- Front door of a robot's lower cargo bay. It slides up 250 mm to open.
- Datum: floor midway between the drive wheels; y rearward, z up; shut position.
- The bay opening is 320 mm wide, from z 288 to 524. The ledge below it is at z 276.
- An outer door slides past in front. Its inner rim comes to y −230 and, at the sides, to x ±205. When shut, it hides everything above z 567.
- Behind are the front frame's face at y −204 and its side walls at y −164.
- A steel carrier, 80 mm high and centred on z 480, has its front face at y −217. It has screw holes at x 0 and ±110, z 455 and 505.
- The carrier lifts with up to 37 N. A finger under the edge bears 14 N.
- Glossy, wiped daily, 2,000 a year.

A finger may be caught under this door, so the lower edge comes first. A rim 3 mm thick turns inward there and makes the edge 12 mm deep, which spreads the 14 N. It still clears the front frame's face by 11 mm.

The door is a 3 mm ABS moulding with a polished face, from z 277 to 610. That leaves 1 mm above the ledge and 43 mm of overlap behind the outer door, where the gate's mark is hidden.

The face lies at y −227, 3 mm behind the outer door's rim, and wraps round the corners with a radius of 62 mm. It ends at y −166, 1 mm before the curve would run parallel to the mould's pull. The sides so keep nearly 1 degree of draft at their edge.

Six bosses, 7 mm high, bridge the gap to the carrier and take thread-forming screws from behind, so none shows. Ribs 1.6 mm thick stiffen the flat front near its top and bottom.

The part in FreeCAD (millimetres):

```python
"""Lower door."""

import FreeCAD as App
import Part
from FreeCAD import Vector
from math import radians, tan

WIDTH, DEPTH, CORNER = 440, 490, 80
HALF_W, HALF_D = WIDTH / 2, DEPTH / 2
TANGENT = HALF_D - CORNER  # where the corners run into the sides
WALL = 3
DRAFT = 1
CORE_DRAFT = 0.6
LEDGE_Z = 276
INSIDE_R = WALL / 2
RIB_T = 1.6
DOOR_RIB_INSET = 15
DOOR_RIB_RISE = 110
BOSS_D = {2.9: 5.6}  # by screw
SHEET_T = 2
DOOR_EDGE = -TANGENT - 1
LOWER = dict(inset=18, z0=LEDGE_Z + 1, z1=610, yoke=480)  # inset from the outline, lower and upper edge; yoke height
YOKE_INSET = 10
GUARD_T = 3
RIM_W = 12
REAR = Vector(0, 1, 0)
PILOT = {2.9: 2.3}  # cored holes for thread-forming screws


def facing(way, points):
    return [App.Placement(p, App.Rotation(Vector(0, 0, 1), way)) for p in points]


def holes(places, d, depth, start=0):
    """Holes that begin start under each place and run depth further against its z."""
    hole = Part.makeCylinder(d / 2, depth, Vector(0, 0, -start - depth))
    return [hole.transformed(at.toMatrix()) for at in places]


def cones(places, d, length, start=0, draft=DRAFT):
    """Drafted bosses whose free ends lie start under each place."""
    boss = Part.makeCone(d / 2 + length * tan(radians(draft)), d / 2, length, Vector(0, 0, -start - length))
    return [boss.transformed(at.toMatrix()) for at in places]


def outline(inset, z, height):
    """A block with rounded corners, inset from the outline."""
    block = Part.makeBox(WIDTH - 2 * inset, DEPTH - 2 * inset, height, Vector(inset - HALF_W, inset - HALF_D, z))
    return block.makeFillet(CORNER - inset, [e for e in block.Edges if e.BoundBox.ZLength > height / 2])


DOOR_SCREWS = facing(REAR, [Vector(x, -HALF_D + LOWER["inset"] + YOKE_INSET + SHEET_T, LOWER["yoke"] + z) for x in (-110, 0, 110) for z in (-25, 25)])


def finger_guard(d, inset):
    """A rim inside a door's lower edge, which spreads its force."""
    y, z = d["inset"] + WALL - HALF_D, d["z0"]
    lean = (DOOR_EDGE - y) * tan(radians(CORE_DRAFT))
    points = [(y, z), (DOOR_EDGE, z + lean), (DOOR_EDGE, z + GUARD_T - lean), (y, z + GUARD_T)]
    section = Part.makePolygon([Vector(-HALF_W, *p) for p in points + points[:1]])
    rim = Part.Face(section).extrude(Vector(WIDTH, 0, 0))
    rim = rim.common(outline(d["inset"] + WALL / 2, z - GUARD_T, 3 * GUARD_T))
    return rim.cut(outline(inset, z - GUARD_T, 3 * GUARD_T))


d = LOWER
inner_y = -HALF_D + d["inset"] + WALL
height = d["z1"] - d["z0"]

panel = outline(d["inset"], d["z0"], height)
panel = panel.cut(outline(d["inset"] + WALL, d["z0"] - WALL, height + 2 * WALL))
panel = panel.common(Part.makeBox(WIDTH, DOOR_EDGE + HALF_D, height + 2 * WALL, Vector(-HALF_W, -HALF_D, d["z0"] - WALL)))
panel = panel.fuse(finger_guard(d, d["inset"] + RIM_W)).removeSplitter()

# where the top of the rim meets the skin
rim_top = d["z0"] + GUARD_T
inside = [
    e for e in panel.Edges
    if any(abs(v.Y - inner_y) < 0.01 for v in e.Vertexes)
    and all(rim_top - GUARD_T / 2 < v.Z < rim_top + 0.01 for v in e.Vertexes)
]
panel = panel.makeFillet(INSIDE_R, inside)

panel = panel.multiFuse(cones(DOOR_SCREWS, BOSS_D[2.9], YOKE_INSET - WALL, SHEET_T)).removeSplitter()
panel = panel.cut(holes(DOOR_SCREWS, PILOT[2.9], 8.2, SHEET_T))

rib_l = WIDTH - 2 * CORNER
ribs = [
    Part.makeBox(rib_l, WALL, RIB_T, Vector(-rib_l / 2, inner_y, z - RIB_T / 2))
    for z in (d["z0"] + DOOR_RIB_INSET, d["z1"] - DOOR_RIB_INSET, d["yoke"] + DOOR_RIB_RISE)
]
panel = panel.multiFuse(ribs).removeSplitter()

result = panel
Part.show(result)
```
